- Closes a hole in a robot's wrist between a greased gear room and the slot where the torch cable moves.
- Datum: the slot's wall. From there, the hole is 37 mm across for 2.5 mm, then opens into a 40 mm bore, which is the gear room.
- The hole stays open until six screws behind it are tight. The plug then comes in through the 40 mm bore.
- A bevel wheel, 31 mm across, turns about an axis parallel to the slot's wall and 18 mm from it. Its rim comes within 2.55 mm of the datum, 6 to 10 mm off the hole's centre.
- Nothing may stand out into the slot, where the cable rubs past.
- No load but the grease.

A stepped disc, turned from 6061 bar, goes in from the gear side. Its 36.9 mm nose fills the hole and ends flush with the slot's wall. A 39.9 mm flange, 2 mm thick, stops on the step, so the plug can't come through to the cable.

The flange alone would reach 4.5 mm from the slot's wall, and the bevel wheel comes to 2.55 mm. A recess 25 mm across therefore takes the middle down to a floor of 1.5 mm, 1 mm clear of the wheel's rim. The floor bears no load, so this is enough.

Retaining compound in the 0.05 mm gap holds the plug and seals it. The price is that the bond has to be broken before the six screws can be reached again.

The part in FreeCAD (millimetres):

```python
"""Cheek plug. z runs from the middle of the slot toward the gear room; the slot's wall, the brief's datum, is at z = 18."""

import FreeCAD as App
import Part
from FreeCAD import Vector


def lathe(shape):
    """A turned piece along z, from two lists of (radius, z): its outside and its bore, each from the lower end up."""
    outside, bore = shape
    points = [Vector(r, 0, z) for r, z in outside + bore[::-1]]
    profile = Part.Face(Part.makePolygon(points + points[:1]))
    return profile.revolve(Vector(0, 0, 0), Vector(0, 0, 1), 360)


SLOT = 18
GEAR_ROOM_D = 40
PLUG_HOLE = 37
PLUG_SEAT = SLOT + 2.5
PLUG_RECESS, PLUG_FLOOR = 25, SLOT + 1.5  # clears the bevel wheel
CHEEK_PLUG = ([(PLUG_HOLE / 2 - 0.5, SLOT), (PLUG_HOLE / 2 - 0.05, SLOT + 0.5), (PLUG_HOLE / 2 - 0.05, PLUG_SEAT), (GEAR_ROOM_D / 2 - 0.05, PLUG_SEAT), (GEAR_ROOM_D / 2 - 0.05, PLUG_SEAT + 2)],
              [(0, SLOT), (0, PLUG_FLOOR), (PLUG_RECESS / 2, PLUG_FLOOR), (PLUG_RECESS / 2, PLUG_SEAT + 2)])


result = lathe(CHEEK_PLUG)
Part.show(result)
```
